On the lower and rear wheels of a search rover, the wheel stands well out from its bearing. This part fills the space between them, turns with the axle and passes on the wheel nut's clamp force of about 1.9 kN.

Counted outward from the bearing's outer face:

- At 0 it may touch only the bearing's inner ring, which is 14.9 mm across. The outer ring stands still.
- The fixed housing ends at 2 mm, with a 19 mm opening round the axle.
- At 31 mm it meets the wheel's nylon hub, whose flat face is 24 mm across.
- The axle through it measures 11.9 mm.

It should be light, as it hangs outside the bearings. Four a year.

Two different faces set the shape. At the bearing it must be narrow and at the nylon hub broad, so it is a stepped piece turned from aluminium bar, 31 mm long.

The nose is 14.8 mm across, just less than the inner ring. It is 3 mm long, so the wide part begins 1 mm clear of the housing.

The body is 25 mm across and covers the hub's flat face to its edge. Only the first 7 mm are bored to 12.1 mm, to centre it on the axle. The rest is hollowed to 20 mm, which saves about 13 g and leaves a 2.5 mm wall. The ring that then presses on the hub, from 20 to 24 mm, has 138 mm². With 1.9 kN that makes 14 MPa, which nylon bears.

The model, in build123d:

```python
"""Long hub spacer."""

from build123d import *

hub_w = 30
bearing_w = 5
bearing_z = 7
bearing_top = bearing_z + bearing_w
long_reach = 58
spacer_d = 25
spacer_bore, spacer_nose_d, spacer_nose_l, spacer_hollow_d, spacer_solid_l = 12.1, 14.8, 3, 20, 7


def outline(points, plane=Plane.XZ):
    """A closed outline; on the XZ plane its points are (radius, z) of a turned piece."""
    with BuildSketch(plane) as sketch:
        with BuildLine():
            Polyline(*points, close=True)
        make_face()
    return sketch.sketch


def circles(d, places, plane=Plane.XY):
    with BuildSketch(plane) as sketch:
        with Locations(*places):
            Circle(d / 2)
    return sketch.sketch


def spacer_outside(reach):
    length = reach - hub_w / 2 - bearing_top
    return [(spacer_nose_d / 2, 0), (spacer_nose_d / 2, spacer_nose_l), (spacer_d / 2 - 0.5, spacer_nose_l), (spacer_d / 2, spacer_nose_l + 0.5), (spacer_d / 2, length)]


reach = long_reach

outside = spacer_outside(reach)
with BuildPart() as part:
    revolve(outline([(spacer_bore / 2, 0.4), (spacer_bore / 2 + 0.4, 0), *outside, (spacer_bore / 2, outside[-1][1])]), Axis.Z)
    extrude(circles(spacer_hollow_d, [(0, 0)], Plane.XY.offset(spacer_solid_l)), reach, mode=Mode.SUBTRACT)

result = part.part
```
